- Closes the gear side of a small servo and fixes it to its mounting. Datum: case centre in the seam with the part below; x toward the motor, z up. Millimetres.
- Seam outline 40 × 20. Lips below reach up 1, outer faces at x ±18.75 and y ±8.75. Four 2 mm screws at (±17.5, ±7.5) end at z 6.4.
- Output axis x -10.1: wheel Ø16.8 up to z 8.05; bearing Ø10 × 2.5 from z 11.8, loaded with 280 N; horn above z 15.8, on a Ø5.9 shaft.
- Pin bushes Ø5 × 2 from z 10.6, at x 0.7 (150 N) and x 9.4. Gear Ø14.45 at x 0.7, up to z 10.35.
- A Ø2.5 pin circling the output at radius 5.25, z 8 to 11, must stop 100° either side of -x against 261 N.
- Mounting face z 3.2; 4 mm screws on 48 × 10.
- Label 9.8 × 16.2 × 0.2, glued flush into the roof from x -1.7 to 8.1; mid-width it has a notch 5 wide, from x 7.8 on.
- -20 to +60 °C; 150,000 a year.

Bearing, bushes, stops and mounting all have to hold position in one piece, so it is injection moulded in PA6-GF30, with 1.2 mm walls at the seam and 0.5° draft.

The bearing presses 0.04 mm tight into a conical boss that ends 0.1 mm below the horn. The bushes sit in 7 mm bosses under the roof. Over the motor end the roof slopes down, and a hump keeps the height that the second bush needs.

Cored gussets tie roof to side wall where the pin must stop, so the 261 N goes into both. Two screw bosses are cut back to clear the output wheel by at least 0.28 mm. The screws form their thread in 1.7 mm cored holes, over about 6 mm, three diameters.

The tabs are 2.5 mm thick with a 1.2 mm rib on top. Their holes are slotted out to the end. The mould parts level with the underside of the tabs, so that it needs no slides. Below that the lower mould half forms the walls. Leaning inward on the way up, like the walls above, they would lock it by 0.03 mm over 3.2 mm. So they lean outward at 0.5° all round, from 40 × 20 at the seam to 40.06 × 20.06 under the tabs.

The part in CadQuery (millimetres):

```python
"""Top case. Heights count from the underside of the whole servo: the seam, z 0 in the brief, is at 22.8 here."""

import math
import cadquery as cq

CASE_L, CASE_W, CASE_R = 40, 20, 1.3
DRAFT = 0.5
WALL = 1.2
CORNER_ROUND = 0.5
FLOOR_ROUND = 0.3
SLIP = 0.1
LEAD_IN = 0.3
KNURL_PRESS = 0.04
UPPER_SEAM = 22.8
ROOF = 36.4
ROOF_ROUND = 0.6
BLEND = 0.3
PAD_ROUND = 0.2
SLOPE_X, SLOPE_END_Z = 4.5, 33.2  # the shoulders fall from the roof to the motor end
HUMP_X, HUMP_TOP, HUMP_FOOT = 7.2, (9.9, 8.9), (12.4, 9.8)  # half axes at the roof and at the shoulders' end
PAD_FROM, PAD_TO, PAD_W, PAD_H = 7.9, 12.1, 4.8, 0.3
BOSS_FOOT_D, BOSS_CONE_D, BOSS_TOP_D, BOSS_TOP, BOSS_STEP = 13.4, 10.3, 9.8, 38.5, 0.2
SHAFT_HOLE_D = 6.2
LABEL_FROM = -1.8
LABEL_TO = 8.2
LABEL_W = 16.4
LABEL_R = 1
LABEL_T = 0.2
TAB_SPAN, TAB_W, TAB_R, TAB_Z, TAB_T = 53.5, 19.2, 1.5, 26, 2.5
MOUNT_PITCH, MOUNT_D, MOUNT_SLOT = (48, 10), 4.3, 2.5
TAB_RIB_SPAN, TAB_RIB_W, TAB_RIB_H = 49.4, 1.7, 1.2
SCREW_X, SCREW_Y = 17.5, 7.5
SCREW_CLEAR_D, SCREW_PILOT_D, PILOT_COVER = 2.2, 1.7, 1.6
SCREW_BOSS_R = 2


class Gear:
    def __init__(self, module, teeth, shift, tip_d, width):
        self.module = module
        self.teeth = teeth
        self.shift = shift
        self.tip_d = tip_d
        self.width = width

    @property
    def pitch_r(self):
        return self.module * self.teeth / 2

    @property
    def shifted_r(self):
        return self.pitch_r + self.module * self.shift


WHEEL_1 = Gear(0.3, 49, -0.5, 15, 1)
PINION_1 = Gear(0.3, 11, 0.4, 4.1, 2)
PINION_2, WHEEL_3 = Gear(0.3, 11, 0.4, 4.1, 2.55), Gear(0.3, 47, -0.4, 14.45, 2)
PINION_3, OUTPUT_WHEEL = Gear(0.5, 11, 0.2, 6.66, 5), Gear(0.5, 32, -0.1, 16.8, 4.7)
OUTPUT_X = -10.1
CENTRE_X = OUTPUT_X + OUTPUT_WHEEL.shifted_r + PINION_3.shifted_r
SECOND_X = CENTRE_X + WHEEL_3.shifted_r + PINION_2.shifted_r
GEAR_1_Z = 23.1
END_PLAY = 0.2
FACE_GAP = 0.05
GEAR_3_Z = OUTPUT_WHEEL_Z = GEAR_1_Z + WHEEL_1.width + PINION_1.width + FACE_GAP
SPIGOT_3 = 2.1
BUSH_D, BUSH_L, BUSH_PROUD, BUSH_BOSS_D = 5, 2, 0.1, 7
TOP_BUSH_Z = GEAR_3_Z + PINION_3.width + SPIGOT_3 + END_PLAY - FACE_GAP
BEARING_D = 10
BEARING_W = 2.5
OUTER_RING_BORE = 8.8
UPPER_BEARING_Z = 34.6
WHEEL_CLEAR = 0.35
CASE_SEAT_D = BEARING_D - KNURL_PRESS
TRAVEL, OVERTRAVEL = 90, 10  # the controller's range to each side, and the free way from there to the hard stop
STOP_ANGLE = TRAVEL + OVERTRAVEL
STOP_PIN_D = 2.5
STOP_PIN_R = 5.25
STOP_FROM, STOP_TO, STOP_Y, STOP_Z, STOP_CLEAR = 1.6, 6.8, 4, 31.2, 0.45
STOP_CORE_AT, STOP_CORE_D = (4.4, 7.3), 2.4
ROOF_UNDER = 35.1
SCREW_PLACES = [(sx * SCREW_X, sy * SCREW_Y) for sx in (-1, 1) for sy in (-1, 1)]


def level(z, x=0):
    return cq.Workplane("XY", origin=(x, 0, z))


def lean(height):
    """How far a drafted wall leans over this height."""
    return height * math.tan(math.radians(DRAFT))


def polar(r, angle):
    return r * math.cos(angle), r * math.sin(angle)


def shoulder_z(x):
    """Height of the roof, and of the shoulders where they slope."""
    return ROOF - (ROOF - SLOPE_END_Z) * max(x - SLOPE_X, 0) / (CASE_L / 2 - SLOPE_X)


def rounded_rect(length, width, radius):
    return cq.Sketch().rect(length, width).vertices().fillet(radius).reset()


def cone(bottom_r, top_r, height, place):
    return cq.Workplane(obj=cq.Solid.makeCone(bottom_r, top_r, height, cq.Vector(*place)))


def bore(diameter, depth):
    """A blind seat from z = 0 upward, with a lead-in at its mouth."""
    r = diameter / 2
    return (
        cq.Workplane("XZ")
        .polyline([(0, 0), (r + LEAD_IN, 0), (r, LEAD_IN), (r, depth), (0, depth)])
        .close()
        .revolve(360, (0, 0, 0), (0, 1, 0))
    )


def shoulder_wedge(drop):
    """All that lies above the sloping shoulders, lowered by drop."""
    return (
        cq.Workplane("XZ")
        .polyline([(SLOPE_X, ROOF - drop), (CASE_L, shoulder_z(CASE_L) - drop), (CASE_L, BOSS_TOP), (SLOPE_X, BOSS_TOP)])
        .close()
        .extrude(CASE_W, both=True)
    )


def hump(inset, drop):
    """The round-ended hump over the second bush; inset and lowered, the room under it."""
    return (
        level(SLOPE_END_Z - drop, HUMP_X)
        .ellipse(HUMP_FOOT[0] - inset, HUMP_FOOT[1] - inset, rotation_angle=180)
        .workplane(offset=ROOF - SLOPE_END_Z)
        .ellipse(HUMP_TOP[0] - inset, HUMP_TOP[1] - inset, rotation_angle=180)
        .loft(ruled=True)
        .edges(">Z")
        .fillet(BLEND)
    )


# Body with its sloping shoulders and the hump; it is widest under the tabs, where the mould parts
out = lean(TAB_Z - UPPER_SEAM)
seam_outline = rounded_rect(CASE_L, CASE_W, CASE_R)
outline = rounded_rect(CASE_L + 2 * out, CASE_W + 2 * out, CASE_R + out)
case = (
    level(UPPER_SEAM)
    .placeSketch(seam_outline, outline.moved(cq.Location(cq.Vector(0, 0, TAB_Z - UPPER_SEAM))))
    .loft(ruled=True)
    .union(level(TAB_Z).placeSketch(outline).extrude(ROOF - TAB_Z, taper=DRAFT))
    .cut(shoulder_wedge(0))
)
case = (
    case.edges()
    .filter(lambda e: e.BoundingBox().zmin > TAB_Z + TAB_T and abs(e.Center().x - SLOPE_X) > 1e-4)
    .fillet(ROOF_ROUND)
    .union(hump(0, 0))
)

# Shaft boss, pad and label recess
boss = (
    cone(BOSS_FOOT_D / 2, BOSS_CONE_D / 2, BOSS_TOP - BOSS_STEP - ROOF, (OUTPUT_X, 0, ROOF))
    .edges(">Z")
    .fillet(BLEND)
)
case = case.union(boss).union(level(ROOF, OUTPUT_X).circle(BOSS_TOP_D / 2).extrude(BOSS_TOP - ROOF))
pad = (
    level(ROOF)
    .moveTo(PAD_FROM, -PAD_W / 2)
    .lineTo(PAD_TO - PAD_W / 2, -PAD_W / 2)
    .threePointArc((PAD_TO, 0), (PAD_TO - PAD_W / 2, PAD_W / 2))
    .lineTo(PAD_FROM, PAD_W / 2)
    .close()
    .extrude(PAD_H)
    .faces(">Z")
    .edges()
    .fillet(PAD_ROUND)
)
label = (
    level(ROOF, (LABEL_FROM + LABEL_TO) / 2)
    .rect(LABEL_TO - LABEL_FROM, LABEL_W)
    .extrude(-LABEL_T)
    .edges("|Z")
    .fillet(LABEL_R)
    .cut(level(ROOF, PAD_FROM).box(PAD_W, PAD_W, 4 * LABEL_T, centered=(False, True, True)))
)
case = case.union(pad).cut(label)

# Tabs with slotted holes, and their ribs
tabs = (
    rounded_rect(TAB_SPAN, TAB_W, TAB_R)
    .rarray(*MOUNT_PITCH, 2, 2)
    .circle(MOUNT_D / 2, mode="s")
    .reset()
    .rarray(TAB_SPAN, MOUNT_PITCH[1], 2, 2)
    .rect(MOUNT_D, MOUNT_SLOT, mode="s")
    .reset()
)
rib_lean = 2 * lean(TAB_RIB_H)
ribs = (
    level(TAB_Z + TAB_T)
    .slot2D(TAB_RIB_SPAN, TAB_RIB_W)
    .workplane(offset=TAB_RIB_H)
    .slot2D(TAB_RIB_SPAN - 2 * rib_lean, TAB_RIB_W - 2 * rib_lean)
    .loft(ruled=True)
)
case = case.union(level(TAB_Z).placeSketch(tabs).extrude(TAB_T, taper=DRAFT)).union(ribs)

# Room for the gears, between the walls and the four screw columns, with rounded corners
room_l, room_w = CASE_L - 2 * WALL, CASE_W - 2 * WALL
plan = (
    cq.Sketch()
    .rect(room_l, room_w)
    .rarray(room_l, room_w, 2, 2)
    .rect(room_l - 2 * (SCREW_X - SCREW_BOSS_R), room_w - 2 * (SCREW_Y - SCREW_BOSS_R), mode="s")
    .reset()
    .vertices("not(<X or >X or <Y or >Y)")
    .fillet(SCREW_BOSS_R)
    .reset()
    .vertices("<X or >X or <Y or >Y")
    .fillet(CORNER_ROUND)
    .reset()
)
room = (
    level(UPPER_SEAM)
    .placeSketch(plan)
    .extrude(ROOF_UNDER - UPPER_SEAM, taper=DRAFT)
    .faces(">Z")
    .edges()
    .fillet(FLOOR_ROUND)
    .cut(shoulder_wedge(ROOF - ROOF_UNDER).cut(hump(WALL / 2, WALL)))
)
case = case.cut(room)

# Two screw bosses are cut back for the output wheel
wheel_room = (
    cq.Sketch()
    .circle(OUTPUT_WHEEL.tip_d / 2 + WHEEL_CLEAR)
    .rect(OUTPUT_WHEEL.tip_d, OUTPUT_WHEEL.tip_d, mode="i")
)
case = case.cut(
    level(UPPER_SEAM, OUTPUT_X)
    .placeSketch(wheel_room)
    .extrude(OUTPUT_WHEEL_Z + OUTPUT_WHEEL.width + WHEEL_CLEAR - UPPER_SEAM, taper=DRAFT)
)

# Seat of the upper MR106 bearing, relieved over its inner ring
seat = level(UPPER_BEARING_Z, OUTPUT_X)
case = (
    case.union(seat.circle(BEARING_D / 2 + WALL).extrude(ROOF_UNDER - UPPER_BEARING_Z))
    .cut(bore(CASE_SEAT_D, BEARING_W).translate((OUTPUT_X, 0, UPPER_BEARING_Z)))
    .cut(level(UPPER_BEARING_Z, OUTPUT_X).circle(OUTER_RING_BORE / 2).extrude(BOSS_TOP - WALL - UPPER_BEARING_Z))
    .cut(level(UPPER_BEARING_Z, OUTPUT_X).circle(SHAFT_HOLE_D / 2).extrude(BOSS_TOP - UPPER_BEARING_Z))
)

# Shoulders for the stop pin: cored gussets on roof and side wall, clear of the bearing and of the Ø14.45 gear
stop_h = ROOF_UNDER - STOP_Z
stop_l, stop_w = STOP_TO - STOP_FROM, (CASE_W - WALL) / 2 - STOP_Y
gusset = (
    cq.Workplane("XY", origin=(OUTPUT_X + STOP_FROM + stop_l / 2, STOP_Y + stop_w / 2, STOP_Z))
    .rect(stop_l - 2 * lean(stop_h), stop_w - 2 * lean(stop_h))
    .workplane(offset=stop_h)
    .rect(stop_l, stop_w)
    .loft(ruled=True)
)
pin_x, pin_y = polar(STOP_PIN_R, math.radians(180 - STOP_ANGLE))
for x, y, d in (
    (OUTPUT_X + pin_x, pin_y, STOP_PIN_D),
    (OUTPUT_X, 0, BEARING_D + 2 * SLIP),
    (CENTRE_X, 0, WHEEL_3.tip_d + 2 * STOP_CLEAR),
    (OUTPUT_X + STOP_CORE_AT[0], STOP_CORE_AT[1], STOP_CORE_D),
):
    gusset = gusset.cut(cone(d / 2 + lean(stop_h), d / 2, stop_h, (x, y, STOP_Z)))
case = case.union(gusset).union(gusset.mirror("XZ"))

# Seats of the two pin bushes
for x in (CENTRE_X, SECOND_X):
    z = TOP_BUSH_Z + BUSH_PROUD
    case = case.union(level(z, x).circle(BUSH_BOSS_D / 2).extrude(BUSH_L))
    case = case.cut(bore(BUSH_D, BUSH_L - BUSH_PROUD).translate((x, 0, z)))

# Pilot holes for the case screws, cored up to the roof
for x, y in SCREW_PLACES:
    depth = shoulder_z(x) - PILOT_COVER - UPPER_SEAM
    case = case.cut(cone(SCREW_PILOT_D / 2, SCREW_PILOT_D / 2 - lean(depth), depth, (x, y, UPPER_SEAM)))
    case = case.cut(cone(SCREW_CLEAR_D / 2, SCREW_CLEAR_D / 2 - LEAD_IN, LEAD_IN, (x, y, UPPER_SEAM)))

result = case
```
